- Hinged lid over one end of a track on a rescue carrier. Crews lift it by hand to clear out mud.
- Datum: the lid's top face, on a 36° slope; u from the carrier's middle, v up the slope.
- Opening: from the hull's edge at u = 155 to the skirt's outer face at u = 420, and down to v = -168. The lid rests on the skirt's edge.
- Hinge axis: 5 above the top face, over a line from (190, -7.5) to (420, -97.9).
- Two fixed hinge barrels, 10 across and 28 long, lie on that axis, centred at u = 213 and 365. The lid's own barrels go just outside them.
- Swing: 172°, until it lies on a side rail. It must stay shut without a latch.
- The same job exists at all four corners, left and right mirrored.
- Mud, stones, boots. 120 a year.

With no latch, weight has to keep the lid shut, so a light sheet is no advantage. In 4 mm S235 it weighs about 1 kg (32,000 mm² × 4 mm), which a hand lifts easily, and the barrels can be welded on without warping it much.

It is a flat blank without bends or countersinks, so the same piece, turned over, serves left and right. One laser program makes all 120.

The inner edge runs the full 168 mm, 2 mm from the hull. The upper edge follows the hinge line at 21.4° and leaves 70 mm at the outer edge, which ends flush with the skirt.

The edge lies right under the hinge axis, so its corner would turn against the fixed barrels, whose radius is also 5 mm. Two notches, 29 mm long and 3 mm deep, move that corner out to 5.8 mm from the axis. The lid then swings freely.

CAD program (CadQuery, mm):

```python
"""Flap. Its underside lies at z = 0, so the brief's top face is at z = 4; x is u, and y is v.
The ridge is the line through (190, 0), parallel to the hinge axis."""

import math
import cadquery as cq

NOSE_ANGLE = 36
PLATE_T = 4
HALF_WIDTH = 420
SHOULDER_X, SHOULDER_ANGLE = 190, 13
FLAP_INNER_U, FLAP_TIP_V = 157, -168
KNUCKLE_L = 28
KNUCKLE_GAP = 0.5
HINGE_SET = 7  # the hinge line lies so far down the slope
HINGES = ((13, -1), (205, 1))  # place along the ridge, and the side on which the flap's knuckle lies


def sin(angle):
    return math.sin(math.radians(angle))


def cos(angle):
    return math.cos(math.radians(angle))


def tan(angle):
    return math.tan(math.radians(angle))


def polar(r, angle, centre=(0, 0)):
    return (centre[0] + r * cos(angle), centre[1] + r * sin(angle))


FLAP_SKEW = math.degrees(math.atan(tan(SHOULDER_ANGLE) / sin(NOSE_ANGLE)))


def flap_point(s, down):
    return polar(down, -90 - FLAP_SKEW, polar(s, -FLAP_SKEW, (SHOULDER_X, 0)))


notch = KNUCKLE_L + 2 * KNUCKLE_GAP
(inner, _), (outer, _) = HINGES
edge = (HALF_WIDTH - SHOULDER_X + HINGE_SET * sin(FLAP_SKEW)) / cos(FLAP_SKEW)
hinge_side = [flap_point(s, HINGE_SET + depth) for s, depth in ((edge, 0), (outer, 0), (outer, 3), (outer - notch, 3), (outer - notch, 0), (inner + notch, 0), (inner + notch, 3), (inner, 3), (inner, 0), (-HINGE_SET / tan(FLAP_SKEW), 0))]
flap = (
    cq.Workplane("XY")
    .polyline([(FLAP_INNER_U, 0), (FLAP_INNER_U, FLAP_TIP_V), (HALF_WIDTH, FLAP_TIP_V), *hinge_side])
    .close()
    .extrude(PLATE_T)
    .edges("|Z and <X")
    .fillet(2)
    .edges("|Z and >X and <Y")
    .fillet(3)
)

result = flap
```
